The flap closes the front of a flail mower's head and swings up to let tall growth in. Datum: the hinge pin's axis, at the middle of the machine. Shut, the flap slopes down at 35 degrees.

- The hinge's leaf lies underneath, its upper face 3 mm below the plane through the pin. It has six M8 holes, 45 mm from the pin, at 85, 304 and 458 mm to either side. The knuckles have 5 mm radius.
- An apron bolts to a vertical front face 144 mm ahead of the pin: four M6 bolts, 117 mm below it, at 150 and 450 mm to either side.
- Stops meet the back of that face, in the outermost 20 mm between end plates whose inner faces are at ±516 mm.
- A crank under the flap, 132 mm left of the middle, turns it with 30 N m.

Stones hit it at up to 41 m/s. 200 a year.

The flap needs a sloping roof and a vertical front, which is one sheet with one bend. I use 3 mm S235, laser-cut and folded. A mild sheet dents under a stone where a harder one might crack; the thickness is to be proved in the thrown-object test.

The sheet is 1,026 mm wide, leaving 3 mm to each end plate. It starts 8 mm from the pin, 3 mm clear of the knuckles, and lies on top of the hinge's leaf, so the bolts clamp two flat faces. The lip drops about 28 mm, enough for the apron's bolts and for the stops behind it.

The lip does a second job. The crank drives the flap off-centre, and the stops hold it only at the ends, so a flat sheet would bow along its free edge. The bend stiffens that edge. The bolt holes are 9 and 6.6 mm, all cut before folding.

The part in FreeCAD (millimetres):

```python
"""Flap, shut, in the machine's coordinates: x points forward, y to the left, z up.

The hinge pin's axis, the brief's datum, lies at x = 1369.9, z = 358.3.
"""

import math
import FreeCAD as App
import Part
from FreeCAD import Vector

SKIN = 2
SHEET = 3
CLEAR = {3: 3.4, 4: 4.5, 5: 5.5, 6: 6.6, 8: 9, 10: 11, 12: 13}  # ISO 273 holes
TOP = [(1134, 294), (1134, 387), (1201, 367), (1305, 367), (1363, 354.7)]  # outer face
KNUCKLE_D = 10
FLAP_HALF, FLAP_SLOPE, FLAP_BOLT_AT, FLAP_BOLT_YS = 513, 35, 45, (-458, -304, -85, 85, 304, 458)
APRON, APRON_BOLT_Z, APRON_BOLT_YS = [(1482, 322), (1516, 315), (1516, 229)], 241, (-450, -150, 150, 450)


def toward(point, length, degrees):
    return (point[0] + length * math.cos(math.radians(degrees)), point[1] + length * math.sin(math.radians(degrees)))


def heading(a, b):
    return math.degrees(math.atan2(b[1] - a[1], b[0] - a[0]))


def offset_from(point, degrees, along, up):
    return toward(toward(point, along, degrees), up, degrees + 90)


def height_on(a, b, x):
    return a[1] + (b[1] - a[1]) * (x - a[0]) / (b[0] - a[0])


def outline(corners):
    """A face in the XZ plane from corners (x, z, radius)."""
    spots, runs = [Vector(x, 0, z) for x, z, r in corners], []
    for k, (x, z, r) in enumerate(corners):
        here = spots[k]
        if not r:
            runs.append([here])
            continue
        back = (spots[k - 1] - here).normalize()
        on = (spots[(k + 1) % len(spots)] - here).normalize()
        half = back.getAngle(on) / 2
        reach = r / math.tan(half)
        middle = (back + on).normalize() * (r / math.sin(half) - r)
        runs.append([here + back * reach, here + middle, here + on * reach])
    edges = []
    for run, following in zip(runs, runs[1:] + runs[:1]):
        if len(run) == 3:
            edges.append(Part.Arc(*run).toShape())
        edges.append(Part.LineSegment(run[-1], following[0]).toShape())
    return Part.Face(Part.Wire(edges))


def shifted(line, by):
    """An open line, moved to its right."""
    ways = [heading(a, b) for a, b in zip(line, line[1:])]
    turns = [(a, (b - a + 180) % 360 - 180) for a, b in zip(ways[:1] + ways, ways + ways[-1:])]
    return [toward(p, by / math.cos(math.radians(turn / 2)), way + turn / 2 - 90) for p, (way, turn) in zip(line, turns)]


def folded(line, t, r):
    """The section of a folded sheet: one face follows the line, the metal lies to its right (left if t < 0)."""
    turns = [(heading(b, c) - heading(a, b) + 180) % 360 - 180 for a, b, c in zip(line, line[1:], line[2:])]
    near = [0, *(r + abs(t) * (turn * t < 0) for turn in turns), 0]
    far = [0, *(r + abs(t) * (turn * t > 0) for turn in turns), 0]
    return outline([(*p, q) for p, q in zip(line, near)] + [(*p, q) for p, q in zip(shifted(line, t), far)][::-1])


def drills(places, way, d, depth):
    """Cutters for through holes, against the way from each place, 1 mm over at both ends."""
    return [Part.makeCylinder(d / 2, depth + 2, place + way, way * -1) for place in places]


FLAP_HINGE = offset_from(TOP[4], heading(TOP[3], TOP[4]), KNUCKLE_D / 2 + 1, KNUCKLE_D / 2)


def on_flap(along, up=0):
    return offset_from(FLAP_HINGE, -FLAP_SLOPE, along, up)


FLAP_LIP_X = APRON[1][0] - SKIN
FLAP_LINE = [on_flap(8), (FLAP_LIP_X, height_on(on_flap(0), on_flap(1), FLAP_LIP_X)), (FLAP_LIP_X, APRON[2][1])]
FLAP_UP = Vector(math.sin(math.radians(FLAP_SLOPE)), 0, math.cos(math.radians(FLAP_SLOPE)))
FLAP_BOLTS = [Vector(x, y, z) for x, z in [on_flap(FLAP_BOLT_AT)] for y in FLAP_BOLT_YS]
APRON_BOLTS = [Vector(APRON[1][0], y, APRON_BOLT_Z) for y in APRON_BOLT_YS]

section = folded(FLAP_LINE, SHEET, SHEET)
section.translate(Vector(0, -FLAP_HALF, 0))
flap = section.extrude(Vector(0, 2 * FLAP_HALF, 0))
flap = flap.cut(drills(FLAP_BOLTS, FLAP_UP, CLEAR[8], SHEET))
flap = flap.cut(drills(APRON_BOLTS, Vector(1, 0, 0), CLEAR[6], SKIN + SHEET))

result = flap
Part.show(result)
```
